Steel trim plates hang under the clear acrylic hull of an underwater vehicle, and something must keep them from scratching it and spread the load if the vehicle, about 2.4 kg, is set down on them. The hull is a tube of 80 mm diameter. The plates are 3 mm thick and 60 mm wide, and their upper edge is hollowed to a radius of 41.2 mm about the hull's axis. Measured aft from the bow's front face, ten of them fill 150 to 180 mm; sea water needs four more, up to 192 mm, and the stack is slid up to 10 mm either way for trim. Frame parts leave 93 to 242 mm free. Each year 100 are needed, for pool and sea water.

A soft layer stuck to the tube answers this with no fixings. Self-adhesive EPDM sheet stands water and chlorine, is laser-cut as a plain rectangle and is then laid round the tube.

The gap between tube and plates is 41.2 - 40 = 1.2 mm. A 1.5 mm sheet fills it and is pressed in by 0.3 mm, so the plates bed firmly, stay level and don't rattle.

The plates' 60 mm width spans 93 degrees at their hollow edge. The pad covers 96, so no steel corner reaches the acrylic.

With the slide, the plates can stand anywhere from 140 to 202 mm. The pad is 75 mm long and lies from 130 to 205 mm, so trimming never runs a plate off its end.

The part in build123d (millimetres):

```python
"""Keel pad. Self-adhesive rubber under the tube: it spreads the load when the vehicle is set down on its weights.
z runs forward along the hull's axis from the pad's aft end, which lies 205 aft of the bow's front face; y is up."""

from build123d import *

TUBE_OD = 80
KEEL_PAD_T = 1.5
KEEL_PAD_LENGTH = 75
KEEL_PAD_ANGLE = 96


def turned(*points):
    """The half section of a round piece, from (radius, z) corners."""
    with BuildSketch(Plane.XZ) as section:
        Polygon(*points, align=None)
    return section.sketch


inner, outer = TUBE_OD / 2, TUBE_OD / 2 + KEEL_PAD_T
with BuildPart() as pad:
    section = turned((inner, 0), (outer, 0), (outer, KEEL_PAD_LENGTH), (inner, KEEL_PAD_LENGTH))
    revolve(section.rotate(Axis.Z, -90 - KEEL_PAD_ANGLE / 2), Axis.Z, KEEL_PAD_ANGLE)

result = pad.part
```
